Job: hold the reducer and motor above a lift's ball screw, in line with it.

Measure from the screw's axis at the height of the mast's top face; y points to the mast. The mast is a steel bar, and its top face runs from y = 30 to 50. It has two M8 threads at x = ±38, y = 39, and two 8 mm dowels at x = ±20, y = 39, which stand 12 mm proud.

The reducer sits above, shaft down. Its flange is 60 mm square, with a 50 mm spigot 3 mm long and four M5 threads on a 70 mm circle at 45°. Its shaft goes down into a 40 mm coupling that ends 4 mm below the datum.

Reducer and motor weigh 3 kg together and twist the plate with up to 8 Nm. The coupling tolerates only small errors of alignment. The unit must lift off for service. Dry indoor air; 300 a year.

Alignment decides this part, not strength: 3 kg at 39 mm from the mast's screws is only 1.1 Nm. What matters is the distance from the spigot's bore to the dowels, so both are machined in one clamping.

The plate is S235, 12.7 mm thick, milled and zinc plated. That thickness takes in the whole 12 mm of the dowels, and nothing stands out on top. The dowel holes are 8.1 mm, so the plate lifts off by hand and returns to its place.

The 50 mm bore goes right through, with a lead-in for the spigot, and leaves room for the shaft. Four 5.5 mm holes take the reducer's screws from below. Their heads pass 1 mm in front of the mast's face. Two 9 mm holes take the M8 screws, whose heads stand clear behind the reducer's flange.

The outline, 104 × 88 mm with 8 mm corners, reaches from 7 mm in front of the reducer to 1 mm past the mast.

The model, in OpenSCAD:

```openscad
// Motor plate.

$fn = 96;

eps = 0.01;

SIDES = [1, -1];
HALF_INCH = 12.7;
CLEAR_M5 = 5.5;
CLEAR_M8 = 9;
DOWEL_SLIP = 8.1;
SERVO_PILOT = 50;
SERVO_CIRCLE = 70;
MAST_Y = 18;
MAST_SEAT = 18;
MAST_HOLES_Y = MAST_Y + MAST_SEAT / 2;
SUPPORT_H = 30;
SCREW_Y = MAST_Y - SUPPORT_H;
MOTOR_PLATE_X = 38;
MOTOR_DOWEL_X = 20;

function ring(d, angles) = [for (a = angles) d / 2 * [cos(a), sin(a)]];

SERVO_HOLES = ring(SERVO_CIRCLE, [45:90:315]);

module rounded_rectangle(size, r) {
    offset(r = r)
        square([size.x - 2 * r, size.y - 2 * r], center = true);
}

// A seat along -z from the origin, with a lead-in.
module bore(d, depth, lead = 0.5) {
    rotate_extrude()
        polygon([
            [0, eps],
            [d / 2 + lead, eps],
            [d / 2 + lead, 0],
            [d / 2, -lead],
            [d / 2, -depth],
            [0, -depth]
        ]);
}

module hole(d) {
    translate([0, 0, -eps])
        cylinder(d = d, h = HALF_INCH + 2 * eps);
}

module plate() {
    difference() {
        linear_extrude(HALF_INCH)
            translate([0, 7])
                rounded_rectangle([104, 88], 8);

        translate([0, 0, HALF_INCH])
            bore(SERVO_PILOT, HALF_INCH + eps);

        for (p = SERVO_HOLES)
            translate(p)
                hole(CLEAR_M5);

        for (s = SIDES) {
            translate([s * MOTOR_PLATE_X, MAST_HOLES_Y - SCREW_Y])
                hole(CLEAR_M8);
            translate([s * MOTOR_DOWEL_X, MAST_HOLES_Y - SCREW_Y])
                hole(DOWEL_SLIP);
        }
    }
}

plate();
```
